- The soft outside of a motor-driven prosthetic thumb. It gives the thumb its shape and its grip.
- Datum: flexion axis along y; x to the tip, z to the back.
- Goes over a rigid link 12 mm wide with a round belly of 6 mm radius. The link's back is at z = 8.8 near the axis and 6.9 from x = 30 on; behind the axis it rounds down, to 7.9 at x = -3.2. A dome 11.1 mm across ends it at x = 56.5.
- One M1.6 thread in the link's back at x = -0.2 may be used. It opens at z = 7 into the slot where the motor's leads run.
- Fixed cheeks stand at y = ±6.35 round the axis, up to x = 8 and from z = -7.5 to 9; the thumb bends 90° between them.
- Key grip of 18 N on the palm side; rubbing, sweat.
- It must come off for service. 200 a year.

Key grip rubs this skin hard, so it is TPU, which resists tearing and wear. Its shape is the same for every wearer, so one two-part mould with a core serves them all. The cavity is largest at the root, and the core draws out that way.

From the axis to the dome, the cavity is 0.05 mm smaller than the link all round, so the sheath sits tight without glue. Behind the axis the link's back rounds away, and the sheath's rear edge stands 0.85 mm off it. One M1.6 x 3 screw at the root, with 0.7 mm of TPU under its head, keeps it from pulling off. Its tip, at z = 6.5, already stands 0.5 mm into the slot of the motor's leads, so no longer one may be fitted: it could reach them.

Along the link, the palm side is only about 1 mm thick, which keeps the grip firm. Over the dome, near x = 54, it thins to about 0.5 mm, and would wear through there first. Before the mould is cut, the skin's lowest point at x = 56 must drop from z = -4.2 to -5, which gives about 1 mm there too. The flanks swell to 18 mm across, and about 4 mm covers the end. Round the axis the sheath is cut back, and only a tongue runs on between the cheeks, 0.25 mm clear of each. A nail 0.5 mm deep marks the back.

The part in build123d (millimetres):

```python
"""Thumb sheath."""

from math import cos, pi, sin
from build123d import *

CUT = Mode.SUBTRACT
SIDES = (1, -1)
SIDE = Plane.XZ  # side outlines are drawn as (x, z)
HOUSING_HALF = 6
HOUSING_END = 50.5
HUMP, HUMP_FROM, HUMP_TO, BACK, BACK_EDGE = 8.8, 8, 30, 6.9, 3.8
CHEEK_IN = 6.35
SHEATH_SCREW_X = -0.2
SHEATH = [(-5, -6.6, 6.6, -7, 9.6, 5, 2.2, 2), (4, -7.2, 7.2, -7, 10, 4.5, 2.1, 2), (13, -7.8, 7.8, -7, 9.9, 3.4, 2, 2),
          (22, -8.4, 8.4, -6.9, 10.6, 2.7, 2, 2), (31, -9, 9, -6.9, 11.4, 2.4, 2, 2), (40, -9, 9, -7, 10.4, 2.5, 2, 1.5),
          (46, -8.2, 8.2, -7, 9.2, 2.6, 2, 1), (51, -7.2, 7.2, -6.7, 8, 2.8, 2, 0.8), (56, -5.2, 5.2, -4.2, 6.2, 2.3, 2, 1),
          (59.5, -2.9, 2.9, -1.2, 4.2, 2, 2, 1.5), (60.6, -0.8, 0.8, 1.1, 2.5, 2, 2, 1.8)]
NAIL, NAIL_SIZE, NAIL_DEPTH = 54.5, (7.5, 6.4), 0.5
THUMB_CORE, THUMB_CORE_R = 6, 5.55


def rod(d, a, b, mode=Mode.ADD, d2=None):
    """A cylinder, or a cone, from point a to point b."""
    way = Vector(b) - Vector(a)
    plane = Plane(a, z_dir=way)
    add(Solid.make_cylinder(d / 2, way.length, plane) if d2 is None else Solid.make_cone(d / 2, d2 / 2, way.length, plane), mode=mode)


def outline(corners):
    """A face through corners (u, v) or (u, v, radius)."""
    with BuildSketch() as sketch:
        with BuildLine():
            Polyline([c[:2] for c in corners], close=True)
        make_face()
        for corner in corners:
            if len(corner) > 2:
                fillet(sketch.vertices().sort_by_distance((*corner[:2], 0))[0], corner[2])
    return sketch.face()


def across(face, y0, y1, mode=Mode.ADD):
    """Extrudes a side outline from y0 to y1."""
    extrude(Pos(0, y0, 0) * (SIDE * face), y1 - y0, dir=(0, 1, 0), mode=mode)


def section(x, y0, y1, z0, z1, above, below, mid, count=32):
    points = []
    for k in range(count):
        c, s = cos(2 * pi * (k + 0.5) / count - 0.3), sin(2 * pi * (k + 0.5) / count - 0.3)
        full, high = (above, z1 - mid) if s > 0 else (below, mid - z0)
        r = (abs(c) ** full + abs(s) ** full) ** (-1 / full)
        points.append(Vector(x, (y0 + y1) / 2 + (y1 - y0) / 2 * r * c, mid + high * r * s))
    return Wire([Edge.make_spline(points, periodic=True, parameters=list(range(count + 1)))])


def sculpt(rows, inset=0.0):
    """A smooth solid through the rows, smaller all round by inset."""
    return Solid.make_loft([section(x, y0 + inset, y1 - inset, z0 + inset, z1 - inset, *rest) for x, y0, y1, z0, z1, *rest in rows])


def frame_at(x, half, z0, z1, below, above):
    """A rounded rectangle across x."""
    return Plane.YZ.offset(x) * outline([(-half, z0, below), (half, z0, below), (half, z1, above), (-half, z1, above)])


def sheath_skin():
    with BuildPart() as dent:  # the nail follows the thumb's curve
        for z, flare in ((3.5, -0.6), (12, 1.4)):
            with BuildSketch(Plane((NAIL, 0, z))):
                Ellipse(NAIL_SIZE[0] + flare, NAIL_SIZE[1] + flare)
        loft()
        add(Pos(0, 0, -NAIL_DEPTH) * sculpt(SHEATH), mode=CUT)
    with BuildPart() as part:
        add(sculpt(SHEATH))
        add(dent.part, mode=CUT)
    return part.part


def sheath_room():
    half = HOUSING_HALF - 0.05
    with BuildPart() as part:
        loft([frame_at(x, half, -half, top - 0.05, half - 0.2, edge) for x, top, edge in
              ((-8, HUMP, BACK_EDGE), (HUMP_FROM, HUMP, BACK_EDGE), (HUMP_TO, BACK, BACK_EDGE), (HOUSING_END, BACK, BACK_EDGE))], ruled=True)
        revolve(outline([(HOUSING_END - 1, 0), (HOUSING_END - 1, THUMB_CORE_R + 0.1), (HOUSING_END + THUMB_CORE, THUMB_CORE_R + 0.1, 5.5), (HOUSING_END + THUMB_CORE, 0)]), Axis.X)
    return part.part


def sheath_mouth():
    """What is left open round the clevis: only a tongue runs on between the cheeks."""
    with BuildPart() as part:
        across(outline([(-12, -16), (9.6, -16), (9.6, 3, 5), (7.6, 7.4), (-3.2, 7.4), (-3.2, 16), (-12, 16)]), -16, 16)
        for s in SIDES:
            across(outline([(-12, 0), (7.6, 0), (7.6, 7.4), (4, 16), (-12, 16)]), *sorted((s * (CHEEK_IN - 0.25), s * 16)))
    return part.part


SHEATH_SEAT = HUMP + 0.7

with BuildPart() as part:
    add(sheath_skin())
    add(sheath_mouth(), mode=CUT)
    add(sheath_room(), mode=CUT)
    rod(1.8, (SHEATH_SCREW_X, 0, 0), (SHEATH_SCREW_X, 0, 12), CUT)
    rod(3.4, (SHEATH_SCREW_X, 0, SHEATH_SEAT), (SHEATH_SCREW_X, 0, 12), CUT)

result = part.part
```
